One seat design has to serve both check valves of a reagent pump, so we need 16,000 a year for 8,000 pumps. In each valve a 6 mm alumina ball closes on it.

The seat is pressed into a PFA socket of 8.6 mm bore and takes up 3 mm of its depth. In the intake valve its back rests on a ledge with a 7.6 mm opening. In the discharge valve the face on the ball's side meets a ledge with an 8 mm opening. With the valve shut, the ball's centre must lie 0.1 mm above that face, because the ball's stop and the spring are set from there.

The flow is 33 cm³/s, and 0.5 bar presses the ball shut. The intake ball has no spring: it closes by its own 0.44 g and mustn't stick. Expect strong acids, alkalis and solvents without hydrofluoric acid, and 121 °C in the autoclave.

A ball that closes by 0.44 g can't squeeze a soft seat tight, so the seat must be hard, true and proof against the reagents. Alumina, like the ball, gives that. The ring has no undercut, so it can be pressed and fired, then ground all over.

The ball rests on a cone of 30° half angle and touches it on a circle of 6 × cos 30° = 5.2 mm. At a friction coefficient of 0.2 a ball wedges only in cones under about 11°, so this one lets go. At 0.5 bar the ball presses with 0.05 × 21 = 1.1 N.

The cone opens to 6.8 mm at the face, which puts the ball's centre 0.1 mm above it. Its narrow end is the 4.5 mm bore, where 33 cm³/s runs at 2.1 m/s. The contact circle lies well inside both edges.

Outside, the ring is 8.8 mm, 0.2 mm tight in the sockets. Chamfers of 0.2 mm help it enter without shaving the PFA.

The part in build123d (millimetres):

```python
"""Valve seat."""

import math
from build123d import *

SEAT_D, SEAT_T, SEAT_BORE, SEAT_MOUTH, SEAT_ANGLE = 8.8, 3, 4.5, 6.8, 30
SEAT_SLOPE = math.tan(math.radians(SEAT_ANGLE))
SEAT_CONE = SEAT_T - (SEAT_MOUTH - SEAT_BORE) / 2 / SEAT_SLOPE


def outline(plane, *points):
    """A closed outline on a plane; a third number rounds that corner."""
    with BuildSketch(plane) as sketch:
        Polygon(*[p[:2] for p in points], align=None)
        for p in points:
            if len(p) == 3:
                fillet(sketch.vertices().sort_by_distance((*p[:2], 0))[0], p[2])
    return sketch.sketch


def turned(*points, mode=Mode.ADD):
    return revolve(outline(Plane.XZ, *points), Axis.Z, mode=mode)


with BuildPart() as seat:
    turned((SEAT_BORE / 2, 0), (SEAT_D / 2 - 0.2, 0), (SEAT_D / 2, 0.2), (SEAT_D / 2, SEAT_T - 0.2), (SEAT_D / 2 - 0.2, SEAT_T),
           (SEAT_MOUTH / 2, SEAT_T), (SEAT_BORE / 2, SEAT_CONE))

result = seat.part
```
